A robot arm has to come off its shoulder whole and go back to the same place, so something must stay behind on the shoulder to locate it. The shoulder's flat face has a 20 mm bore 6 mm deep, eight M6 threads on a 72 mm circle and a 6 mm dowel at 22 mm radius. The threads are evenly spaced; seen from above, the first lies 37.5° anticlockwise from the dowel. The arm's base is a tube with a 90 mm bore, whose end stands 10 mm above that face and is clocked by a 3 mm dowel at 48 mm radius, in line with the 6 mm dowel. A V clamp draws the two together by lips of 108 mm diameter, each 3.5 mm thick at the rim with a 15° cone behind. Bending reaches 210 N·m. We make 100 a year.

Every locating surface is round, so this is a disc, turned from 6061-T6 bar, then drilled and reamed in a jig.

Below, a 19.96 mm spigot, 4 mm long, centres it on the shoulder. Above, a ring of 89.96 mm, 3 mm high, centres the arm. It is short, so the arm is off it after 3 mm. The ring is open inside to 84 mm, because the M6 heads reach 82 mm.

Behind the 108 mm lip, the body drops to 102 mm, which gives the clamp its cone. The 10 mm thickness lies fully under the screw heads. At 210 N·m, the most loaded of the eight screws sees 2 × 210 / (8 × 0.036) = 1.5 kN, modest for M6.

The small dowel is pressed into a 2.98 mm hole here, so the arm only has to slip over it.

The part in build123d (millimetres):

```python
"""Arm seat. Stays on the shoulder block; it pilots and clocks the arm's base"""

import math
from types import SimpleNamespace as Sizes
from build123d import *

LARGE = Sizes(name="large", journal=20, bearing="6804", race=32, race_w=7, race_split=23.8, coil_room=5.5, shaft_bore=16.5, tube=15, tail_bearing="6702", tail_race=21, tail_w=4, brake=50, brake_l=14,
              post=3, post_pcd=63, post_l=20, post_af=5.5, board=72, pad_r=22, loop=9, track=27, encoder=40, lead=2, lead_way=8, lead_r=28, grams=(150, 25, 14, 6, 3.4))
J25 = Sizes(size=25, ring=122, od=115, ft=9, pcd=102, n=12, m=4, body=90, depth=27.5, out_z=21, length=55.5, bore=29, shaft=35, out_d=76, out_pcd=57, out_n=12, out_m=4, in_d=42, in_pcd=35.5,
            motor=76, stack=26, coil=5, gap_d=51, rotor_bore=40, rim=2, motor_nm=2, brake="large", brake_nm=1.3, rear=LARGE, rated=87, peak=150, unit_nm=87, grams=(1428, 420, 200, 280, 165, 155))
SLIP = 0.04
PRESS = 0.02
DOWEL = 3
BUS_IN_AT = 15
ISO_PIN = 6
BASE_D = 102
BASE_FLOOR = 10
BASE_PCD = 72
BASE_SPIGOT = 20
BASE_PILOT = 3
BASE_DOWEL_R = 22
LIP_D, LIP_T, LIP_ANGLE, LIP_DOWEL_R, DOWEL_HOLE = 108, 3.5, 15, 48, 5
METRIC = {2: (0.4, 2.4, 3.8, 1.5), 2.5: (0.45, 2.9, 4.5, 2), 3: (0.5, 3.4, 5.5, 2.5), 4: (0.7, 4.5, 7, 3), 6: (1, 6.6, 10, 5), 8: (1.25, 9, 13, 6), 10: (1.5, 11, 16, 8), 12: (1.75, 13.5, 18, 10)}
DOWN = (Align.CENTER, Align.CENTER, Align.MAX)


def polar(radius, angle, z=0):
    return Vector(radius * math.cos(math.radians(angle)), radius * math.sin(math.radians(angle)), z)


def circle_of(pcd, count, z=0, start=0):
    return [polar(pcd / 2, start + 360 * k / count, z) for k in range(count)]


def chamfered(*points):
    """A turned outline from corners (diameter, z) or (diameter, z, chamfer), as (radius, z)."""
    outline, plain = [], [Vector(p[0] / 2, p[1]) for p in points]
    for k, (point, at) in enumerate(zip(points, plain)):
        outline += [at + (plain[i % len(plain)] - at).normalized() * point[2] for i in (k - 1, k + 1)] if len(point) > 2 else [at]
    return [(round(p.X, 4), round(p.Y, 4)) for p in outline]


def section(outline):
    with BuildSketch(Plane.XZ) as half:
        Polygon(*outline, align=None)
    return half.sketch


def clear(m):
    return METRIC[m][1]


def bored(diameter, depth):
    Cylinder(diameter / 2, depth, align=DOWN, mode=Mode.SUBTRACT)


def base_screws(z=0):
    return circle_of(BASE_PCD, 8, z, BUS_IN_AT + 22.5)


def lip(side, inner=BASE_D, outer=LIP_D):
    """The cone behind the lip of the arm's seat (-1) or base (1), from inside out, as (diameter, z)."""
    return [(d, BASE_FLOOR + side * (LIP_T + (LIP_D - d) / 2 * math.tan(math.radians(LIP_ANGLE)))) for d in (inner, outer)]


def arm_seat_outline():
    pilot, rim = J25.body - SLIP, BASE_FLOOR + BASE_PILOT
    return chamfered((12, -4), (BASE_SPIGOT - SLIP, -4, 0.8), (BASE_SPIGOT - SLIP, 0), (BASE_D, 0, 0.5), *lip(-1), (LIP_D, BASE_FLOOR, 0.3), (pilot, BASE_FLOOR), (pilot, rim, 0.8),
                     (J25.body - 6, rim), (J25.body - 6, BASE_FLOOR), (12, BASE_FLOOR))


with BuildPart() as seat:
    revolve(section(arm_seat_outline()), Axis.Z)
    with Locations(*base_screws(BASE_FLOOR)):
        bored(clear(6), BASE_FLOOR)
    with Locations((BASE_DOWEL_R, 0, BASE_FLOOR)):
        bored(ISO_PIN + SLIP, BASE_FLOOR)
    with Locations((LIP_DOWEL_R, 0, BASE_FLOOR)):
        bored(DOWEL - PRESS, DOWEL_HOLE)

result = seat.part
```
